Design the face and sides of the gantry's operator panel, 30 a year. Separate plates close top and bottom, and a screwed cover the back; its frame strips, 20 mm wide, lie inside the side walls.

From the face's centre, in mm, seen from the front:
- Lamps at height 176, x = -240, -182, -124, -66, 66, 124, 182, 243.
- Start and stop buttons at heights 122 and 52, in the first seven columns.
- Speed knob (0, 52); emergency stop (243, 84). All these take 22.3 mm holes.
- Display (0, 122), cut-out 76 × 45, 70 deep.

Contact blocks are 30 wide, 40 high and reach 52 back. A 55 mm high terminal row is centred at height -120. Two M25 glands enter the right side, 70 behind the face, at heights 150 and 80. Neighbouring boxes leave 960 mm of width. The hall is dusty.

One strip of 2 mm DC01, folded twice, gives face and both sides without a seam toward the operator. The laser cuts the 24 round holes, the display window and the two 25.3 mm gland holes while the sheet is flat, so positions need no marking out.

The right-hand column sets the width. Its contact blocks reach x = 258 and go in from the back, past the cover's strip; strip and side wall take another 22 mm. With 2 mm to spare, half the width is 282 and the case is 564 mm wide.

The height is 430 mm, which leaves 39 mm above the lamps' centres and room for the terminal row below the buttons. The depth is 140 mm: the display takes half, and the rest is for wiring. Top and bottom stay open for the welded plates, so no corner has to be folded in two directions.

CAD program (FreeCAD, mm):

```python
"""Panel case. Face and sides are one sheet with two folds; the face looks along -z, so the brief's x runs toward -x here."""

import FreeCAD as App
import Part
from FreeCAD import Vector

X = Vector(1, 0, 0)
Z = Vector(0, 0, 1)

SHEET_T = 2
PANEL = (564, 430, 140)
CONTROL_HOLE = 22.3
COLUMNS = (-240, -182, -124, -66, 66, 124, 182)
LAMPS, UPPER_BUTTONS, LOWER_BUTTONS = [(x, 176) for x in (*COLUMNS, 243)], [(x, 122) for x in COLUMNS], [(x, 52) for x in COLUMNS]
SPEED_KNOB, PANEL_STOP, DISPLAY_AT, DISPLAY_CUT = (0, 52), (243, 84), (0, 122), (76, 45)
PANEL_GLANDS, GLAND_HOLE = [(150, 70), (80, 70)], 25.3  # height and depth, in the right side
CONTROLS = [*LAMPS, *UPPER_BUTTONS, *LOWER_BUTTONS, SPEED_KNOB, PANEL_STOP]


def fold_edges(shape, z):
    """The two edges along y at height z."""
    return [e for e in shape.Edges if abs(e.CenterOfMass.y) < 0.01 and abs(e.CenterOfMass.z - z) < 0.01 and len(e.Vertexes) == 2 and abs(e.Vertexes[0].Y - e.Vertexes[1].Y) > 1]


width, height, depth = PANEL
outer, inner = width / 2, width / 2 - SHEET_T
section = [(-outer, depth), (-outer, 0), (outer, 0), (outer, depth), (inner, depth), (inner, SHEET_T), (-inner, SHEET_T), (-inner, depth)]
points = [Vector(x, -height / 2, z) for x, z in section]
case = Part.Face(Part.makePolygon(points + points[:1])).extrude(Vector(0, height, 0))

# inside radius one thickness
case = case.makeFillet(SHEET_T, fold_edges(case, SHEET_T))
case = case.makeFillet(2 * SHEET_T, fold_edges(case, 0))

cutters = [Part.makeCylinder(CONTROL_HOLE / 2, SHEET_T, Vector(-x, y, 0), Z) for x, y in CONTROLS]
corner = Vector(DISPLAY_AT[0] - DISPLAY_CUT[0] / 2, DISPLAY_AT[1] - DISPLAY_CUT[1] / 2, 0)
cutters.append(Part.makeBox(*DISPLAY_CUT, SHEET_T, corner))
cutters += [Part.makeCylinder(GLAND_HOLE / 2, SHEET_T, Vector(-width / 2, y, z), X) for y, z in PANEL_GLANDS]
case = case.cut(cutters)

result = case
Part.show(result)
```
